A small screen has to be held in front of a flow meter's circuit board, inside a round housing.

Datum: the middle of the board's front face.
- The board is 70 × 40 mm. Its four 2.6 mm holes lie at ±20 mm lengthwise and ±16 mm across; 2.2 mm screws with 4.2 mm heads hold it.
- Wire pads on this face begin about 27 mm from the middle, lengthwise, and must stay free for soldering.
- The screen is 31.5 mm long, 33.7 mm across and 2 mm thick. A flexible tail 10 mm wide leaves one 31.5 mm edge and folds back under the screen to pads on the board.
- The housing slides on lengthwise. Its inside has a radius of 31.2 mm about an axis 21.6 mm behind the datum.

2,000 a year, in a meter that works from -10 to 70 °C.

The housing's curve settles the section. A square-edged frame 40 mm wide and 3 mm high would have its corners at √(24.6² + 20²) = 31.7 mm from the axis, and the housing would hit them. So both long sides are bevelled at 45° from 0.6 mm up. The corners come in to 30.3 mm and clear it by 0.9 mm.

The frame is moulded in glass-filled PA6, which stays flat and stiff with a 1 mm floor. The pocket is 31.8 × 34 mm and 2 mm deep, so the screen drops in and ends flush. Thin adhesive tape on the floor holds it there.

The board's own four screws hold the frame too, through 2.6 mm holes. Recesses 5 mm wide sink their heads to the floor and run out through the bevelled sides. At 50 mm long, the frame stops short of the wire pads.

An opening 12 mm wide runs from one long side to under the screen and lets the tail fold down to the board.

The model, in CadQuery:

```python
"""Display frame."""

import cadquery as cq

MOULD_PLAY = 0.3
BOARD_W = 40
BOARD_HOLE = 2.6
POST_X = 20
POST_Z = 16
BOARD_SCREWS = [(i * POST_X, j * POST_Z) for i in (-1, 1) for j in (-1, 1)]
DISPLAY_W = 31.5
DISPLAY_H = 33.7
DISPLAY_T = 2
FLEX_W = 10
FRAME_L, FRAME_FLOOR = 50, 1

edge, top = BOARD_W / 2, FRAME_FLOOR + DISPLAY_T
floor = cq.Workplane("XY", origin=(0, 0, FRAME_FLOOR))

frame = (
    cq.Workplane("YZ")  # bevelled, so that the housing slides past
    .polyline([(edge, 0), (edge, 0.6), (edge - 2.4, top), (2.4 - edge, top), (-edge, 0.6), (-edge, 0)])
    .close()
    .extrude(FRAME_L / 2, both=True)
)
frame = frame.cut(floor.rect(DISPLAY_W + MOULD_PLAY, DISPLAY_H + MOULD_PLAY).extrude(top))
# room for the screw heads
frame = frame.cut(
    floor.rarray(2 * POST_X, BOARD_W, 2, 2)
    .slot2D(BOARD_W - 2 * POST_Z + 5, 5, 90)
    .extrude(top)
)
# way for the flex tail
frame = frame.cut(cq.Workplane("XY").box(FLEX_W + 2, 21, 2 * top).translate((0, -edge, 0)))
frame = (
    frame.copyWorkplane(cq.Workplane("XY", origin=(0, 0, top)))
    .pushPoints(BOARD_SCREWS)
    .hole(BOARD_HOLE)
)

result = frame
```
